In the nose of a mobile robot, a laser scanner and a floating bumper share one support, and the whole nose has to come out forwards after undoing screws from below. With the scanner's axis and the floor plate's top as datum, the scanner's seat is 122.1 mm up; its 54 mm body hangs through the seat by 11 mm and its flange takes M3 screws at (±26, ±24), while four rubber mounts with M4 studs stand on the same level at (±56, ±22). The 6 mm floor plate has 4.5 mm holes at ±90 across, 18 and 38 mm ahead of the axis; the bumper brings up to about 112 N from the front or side, the scanner must stay level, and 300 are needed a year.

A bridge of one folded strip puts scanner and bumper on the same flat, so their positions depend on one piece. I laser-cut it from 4 mm DC01 and bend it four times, then zinc plate it.

The thickness serves two ends. It gives an M4 thread 4 mm of length, so the feet, the mounts and the scanner need no nuts, and the feet can be screwed from below. It also keeps the bridge stiff: under the same side push, legs of 2 mm sheet would bend eight times as far.

The top has a 56 mm hole, which leaves the scanner's body 1 mm all round. The legs stand 150 mm apart over their outsides, wide enough for the mounts at ±56 to sit on the flat between the bends.

The model, in build123d:

```python
"""Scanner bracket."""

from build123d import *

BUMPER_TOP = 209
BOBBIN = (10, 15)
BOBBIN_AT = (56, 22)
BUMPER_WALL, WALL_TOLERANCE = 2.5, 0.4  # a formed wall runs thick by up to this
SCANNER_D = 54
CHASSIS_Z, CHASSIS_T = 63, 6
CHASSIS_TOP = CHASSIS_Z + CHASSIS_T
BRACKET_T, BRACKET_HALF, BRACKET_SCREW_X = 4, 75, 90  # scanner bracket
BRACKET_FRONT = -45
BRACKET_WIDTH = 78
Y = Vector(0, 1, 0)
Z = Vector(0, 0, 1)
SIDES = (1, -1)


def grid(dx, dy, z=0):
    return [Pos(i * dx, j * dy, z) for i in SIDES for j in SIDES]


def outline(plane, *corners):
    """A closed sketch through corners (u, v) or (u, v, fillet radius)."""
    points = [c[:2] for c in corners]
    turn = sum(a[0] * b[1] - b[0] * a[1] for a, b in zip(points, points[1:] + points[:1]))
    with BuildSketch(plane) as sketch:
        Polygon(*(points if turn > 0 else points[::-1]), align=None)
        for u, v, r in (c for c in corners if len(c) > 2):
            fillet(sketch.vertices().sort_by_distance((u, v, 0))[0], r)
    return sketch.sketch


def bent(plane, t, r, *points):
    """The section of a bent strip: one face runs through points, the metal lies t to its left. Inner radius r, or a point's third number."""
    ways = [(Vector(*b[:2]) - Vector(*a[:2])).normalized() for a, b in zip(points, points[1:])]
    near, far = [], []
    for point, before, after in zip(points, ways[:1] + ways, ways + ways[-1:]):
        left = Z.cross(before + after) * (t / (1 + before.dot(after)))
        turn, inner = before.cross(after).Z, point[2] if len(point) > 2 else r
        near.append((*point[:2], *([inner + t * (turn > 0)] if abs(turn) > 1e-6 else [])))
        far.append((point[0] + left.X, point[1] + left.Y, *([inner + t * (turn < 0)] if abs(turn) > 1e-6 else [])))
    return outline(plane, *near, *far[::-1])


def through(places, d, reach=6):
    """Holes through a wall that lies within reach of their places."""
    with Locations(*places):
        Hole(d / 2, reach)


def each(places, offsets):
    return [a * b for a in places for b in offsets]


BRACKET_HOLES = each([Pos(0, BRACKET_FRONT + 17, 0)], grid(BRACKET_SCREW_X, 10))
SCANNER_HOLES = grid(26, 24)
BRACKET_H = BUMPER_TOP - BUMPER_WALL - WALL_TOLERANCE - BOBBIN[1] - BRACKET_T - CHASSIS_TOP

x, end = BRACKET_HALF - BRACKET_T, BRACKET_SCREW_X + 8
with BuildPart() as bracket:
    extrude(bent(Plane.XZ.offset(-BRACKET_FRONT), BRACKET_T, BRACKET_T, (-end, 0), (-x, 0), (-x, BRACKET_H), (x, BRACKET_H), (x, 0), (end, 0)), BRACKET_WIDTH, dir=Y)
    through(BRACKET_HOLES, 4)
    through([Pos(0, 0, BRACKET_H)], SCANNER_D + 2)
    through(each([Pos(0, 0, BRACKET_H)], SCANNER_HOLES), 3)
    through(grid(*BOBBIN_AT, BRACKET_H), 4)

result = bracket.part
```
